- Second reduction wheel in a servo. Heights count from the deck's face; its axis is a fixed pin.
- Driven by a hardened 12-tooth pinion, module 0.3, 20°, shift +0.4, 9.6 mm away, free teeth from 1.2 to 2.75 mm. Ratio 4.33:1; 29 N at stall.
- A fixed tower, Ø6.2 and 3.9 mm high, surrounds the pin's foot; two screw heads beside it rise to 1.3 mm.
- Must turn a 14-tooth pinion, module 0.4, shift +0.4, that starts at 4.1 mm. Its lowest 1.9 mm is turned down to Ø5.80, ending at a shoulder; the wheel goes on from below.
- Neighbours on the axis 9.6 mm away: a wheel below, top at 1.2 mm; a Ø6.9 pinion from 3.0 mm up; a Ø14.1 wheel from 6.3 mm up.
- Chamber 17.2 mm wide. About 1,100 rpm, greased.
- 3,000 a year.

The driving teeth lie low, beside the tower, while the driven pinion starts above it. The wheel is therefore a hat: a toothed brim, a hollow hub over the tower, and a roof that holds the pinion.

The ratio gives 52 teeth, shifted by -0.4, 16.0 mm across. The brim is 1.2 mm thick, from 1.5 to 2.7 mm, and clears the gears above and below by 0.3 mm and the screw heads by 0.2 mm. The hub is 9 mm outside and 6.8 inside: 0.3 mm of air round the tower and 1.1 mm of wall. The roof takes all 1.9 mm of the pinion's seat.

At stall the root sees about 29 / (1.2 x 0.3 x 0.27) = 300 MPa, and the mating pinion is hard, so the wheel is 16MnCr5 with case-hardened teeth. It is turned from both ends, broached and hobbed. The star-shaped hole keys on the pinion's shortened teeth, 0.02 mm tight on their tips, and is countersunk on top.

The part in CadQuery (millimetres):

```python
"""Second wheel. Heights count from the brim's underside, 1.5 mm above the deck's face."""

import math
import cadquery as cq


class Teeth:
    """An involute gear's data. backlash is what its teeth are thinned by."""

    def __init__(self, count, module, shift, backlash=0.02, angle=20):
        self.count = count
        self.module = module
        self.shift = shift
        self.backlash = backlash
        self.angle = angle

    @property
    def pitch_d(self):
        return self.module * self.count

    @property
    def tip_d(self):
        return self.pitch_d + 2 * self.module * (1 + self.shift)

    @property
    def root_d(self):
        return self.pitch_d - 2 * self.module * (1.25 - self.shift)


WHEEL_2 = Teeth(52, 0.3, -0.4)
CLOSE_MESH = 0.01  # what the driven pinion's teeth are thinned by
PINION_2 = Teeth(14, 0.4, 0.4, CLOSE_MESH)
ROOT_ROUND = 0.3  # height of the rounded root, in modules
FACE_2 = 1.2
STUB_2 = 5.8
STUB_PRESS, KEY_PLAY = 0.02, 0.03
STAR_MOUTH = 0.1
STAR_SINK = 120
HAT_D, HAT_BORE, HAT_HEIGHT, HAT_ROOF = 9, 6.8, 4.5, 1.9  # the second wheel's hub stands over the deck's tower


def polar(radius, angle):
    return radius * math.cos(math.radians(angle)), radius * math.sin(math.radians(angle))


def toothed(z, teeth, outside=None, play=0):
    """Involute teeth, one of them on +x. outside cuts their tips down, play grows flanks and roots."""
    angle = math.radians(teeth.angle)
    base, root, tip = teeth.pitch_d / 2 * math.cos(angle), teeth.root_d / 2 + play, (outside or teeth.tip_d) / 2
    thickness = teeth.module * (math.pi / 2 + 2 * teeth.shift * math.tan(angle)) - teeth.backlash + 2 * play
    involute = lambda a: math.tan(a) - a
    half = lambda r: math.degrees(thickness / teeth.pitch_d + involute(angle) - involute(math.acos(min(base / r, 1))))
    foot, pitch = root + ROOT_ROUND * teeth.module, 360 / teeth.count
    start = max(base, foot)
    middle = start + 0.4 * (tip - start)
    outline = cq.Workplane("XY", origin=(0, 0, z)).moveTo(*polar(foot, -half(start)))
    for k in range(teeth.count):
        at = k * pitch
        if start > foot:
            outline = outline.lineTo(*polar(start, at - half(start)))
        outline = (
            outline
            .threePointArc(polar(middle, at - half(middle)), polar(tip, at - half(tip)))
            .threePointArc(polar(tip, at), polar(tip, at + half(tip)))
            .threePointArc(polar(middle, at + half(middle)), polar(start, at + half(start)))
        )
        if start > foot:
            outline = outline.lineTo(*polar(foot, at + half(start)))
        outline = outline.threePointArc(polar(root, at + pitch / 2), polar(foot, at + pitch - half(start)))
    return outline.close()


def star(z, teeth, stub):
    """A wheel's broached hole: it grips the tips of its pinion's stub teeth, and keys between them."""
    return toothed(z, teeth, stub - STUB_PRESS, KEY_PLAY)


def turned(points):
    """The half section through (radius, height) points, revolved about z."""
    return cq.Workplane("XZ").polyline(points).close().revolve(360, (0, 0), (0, 1))


def star_mouth(z, stub, way):
    """The countersink that bevels the ends of a star's keys."""
    radius = stub / 2 + STAR_MOUTH
    return turned([(0, z), (radius, z), (0, z + way * radius / math.tan(math.radians(STAR_SINK / 2)))])


result = (
    toothed(0, WHEEL_2).extrude(FACE_2)
    .union(cq.Workplane("XY").circle(HAT_D / 2).extrude(HAT_HEIGHT))
    .cut(cq.Workplane("XY").circle(HAT_BORE / 2).extrude(HAT_HEIGHT - HAT_ROOF))
    .cut(star(0, PINION_2, STUB_2).extrude(HAT_HEIGHT))
    .cut(star_mouth(HAT_HEIGHT, STUB_2, -1))
)
```
